The length-measuring wheel of a harvester head sits on a sprung double arm, which swings through 60 degrees on this hinge pin. From the middle, two fixed lugs begin at ±50 mm and are 7.94 mm thick; the two arms lie outside them and end at ±64.8 mm. All four have 12 mm bores. A torsion spring with a 17 mm bore surrounds the pin between the lugs. Spring and wheel together load it with about 0.5 kN, and branches knock the arm. It must come out for service with hand tools, in wet bark and resin. One is fitted per head, 150 a year.

At 0.5 kN the shear is only about 2 MPa on each side, so wear and knocks decide the material. I use 42CrMo4 bar, ground to 11.94 mm for a running fit in the 12 mm bores and zinc-plated against rust.

The pin has no head. Both ends have the same groove, 9 mm at its floor and 1.3 mm wide, for a clip that is pushed on from the side. With either clip off, the pin can be driven out the other way, which helps when resin has stuck it.

The grooves start 0.5 mm outside the arms, so the clips don't pinch them. Beyond each groove 3.2 mm of pin backs the clip: 2.2 mm of full diameter, then a 1 mm chamfer to lead the pin through lugs and spring. That makes it 139.6 mm long.

The part in CadQuery (millimetres):

```python
"""Wheel pin."""

import cadquery as cq

T6 = 6.35
T8 = 7.94
PLAY = 0.06
END_PLAY = 0.5
WHEEL_PIN_D = 12
PIN_HEAD, PIN_HEAD_OVER, PIN_TIP = 4, 6, 5
CLIPS = {25: (23.9, 30, 1.2), 20: (19, 23.6, 1.2), 12: (9, 18.5, 1.1)}  # DIN 471, the smallest DIN 6799; by shaft: groove, outside, thickness
CLIP_GROOVE = 1.3
WHEEL_LUG_X = 50
WHEEL_ARM_X = WHEEL_LUG_X + T8 + END_PLAY


def turned(profile):
    """The half section (radius, z) of a round piece."""
    return cq.Workplane("XZ").polyline(profile).close()


def eye_pin_profile(diameter, grip):
    """A headed pin with a groove for its clip; z = 0 is the underside of the head."""
    r, head, groove, top = (diameter - PLAY) / 2, (diameter + PIN_HEAD_OVER) / 2, CLIPS[diameter][0] / 2, -grip - END_PLAY
    floor, end = top - CLIP_GROOVE, -grip - PIN_TIP
    return [(0, end), (r - 1, end), (r, end + 1), (r, floor), (groove, floor), (groove, top), (r, top), (r, 0), (head, 0), (head, PIN_HEAD - 1), (head - 1, PIN_HEAD), (0, PIN_HEAD)]


WHEEL_PIN = (WHEEL_PIN_D, 2 * (WHEEL_ARM_X + T6))


def wheel_pin_profile():
    """No head, but a clip at each end; z = 0 is the outer face of one arm."""
    half = eye_pin_profile(*WHEEL_PIN)[:7]
    return [*half, *[(r, -WHEEL_PIN[1] - z) for r, z in half[::-1]]]


result = turned(wheel_pin_profile()).revolve(360, (0, 0, 0), (0, 1, 0))
```
